- The upright of a welding table's leg.
- Datum: the floor, with the foot screwed fully in. The plate welded on its upper end has its underside at 681 mm.
- A threaded plate, 70.8 mm square and 25 mm thick, sits inside the lower end. Its lower face is at 65 mm and must stand 3 mm out of the tube for a weld. It has shallow hollows in the middle of each side; the weld stops at them, so they stay open below.
- Four screws on a 106 mm square round the upper end need socket room.
- Load: 12 kN down, with a 500 N side push at the foot, up to 705 mm below the upper end.
- Floors are washed; water must not stay inside.
- 1,600 pieces a year.

Standard 80 x 80 x 4 mm hollow section has a 72 mm opening, which takes the threaded plate with 1.2 mm to spare, and its rounded corners keep clear of the screw sockets. Mild steel S235 is ample. The load gives 12,000 / 1175 = 10 MPa, and the side push about 13 MPa at the upper end (352 Nm on 27,800 mm³).

The neighbours set the length: from 68 to 681 mm, so 613 mm. Both ends are sawn square, because the plates weld straight to them.

One 5 mm hole, 9 mm above the lower end, goes through the middle of one side. It opens into the hollow beside the threaded plate, so it vents the tube and helps to drain it. Its lower edge is 6.5 mm above the tube's end, so the last water leaves through the four hollows, which the weld must leave open below. The tube is powder coated after welding.

The model, in FreeCAD:

```python
"""Leg tube. Its origin is in the middle of its lower end, 68 mm above the floor."""

import FreeCAD as App
import Part
from FreeCAD import Vector

HEIGHT = 880
BOX_H = 200
PITCH = 100
PAD_T = 20
PAD_DROP = 23  # from the axes of the lowest bores in the table's walls down to the plate that the leg is bolted under: room for the M24 washers and nuts that join two tables
SEAT_DEPTH = 4
HEAD_T = 10
TUBE, TUBE_WALL, TUBE_R = 80, 4, 8  # EN 10219 hollow section
TUBE_Z = 68
DRAIN_D, DRAIN_UP = 5, 9
MID_ROW_Z = HEIGHT - BOX_H / 2
PAD_Z = MID_ROW_Z - PITCH / 2 - PAD_DROP - PAD_T
HEAD_Z = PAD_Z + SEAT_DEPTH - HEAD_T
TUBE_L = HEAD_Z - TUBE_Z


def rounded_bar(side, radius):
    bar = Part.makeBox(side, side, TUBE_L, Vector(-side / 2, -side / 2, 0))
    corners = [e for e in bar.Edges if abs(e.BoundBox.ZLength - TUBE_L) < 0.01]
    return bar.makeFillet(radius, corners)


tube = rounded_bar(TUBE, TUBE_R).cut(rounded_bar(TUBE - 2 * TUBE_WALL, TUBE_R - TUBE_WALL))

# drain hole, through the +x wall only
drain = Part.makeCylinder(DRAIN_D / 2, TUBE, Vector(0, 0, DRAIN_UP), Vector(1, 0, 0))
tube = tube.cut(drain)

result = tube
Part.show(result)
```
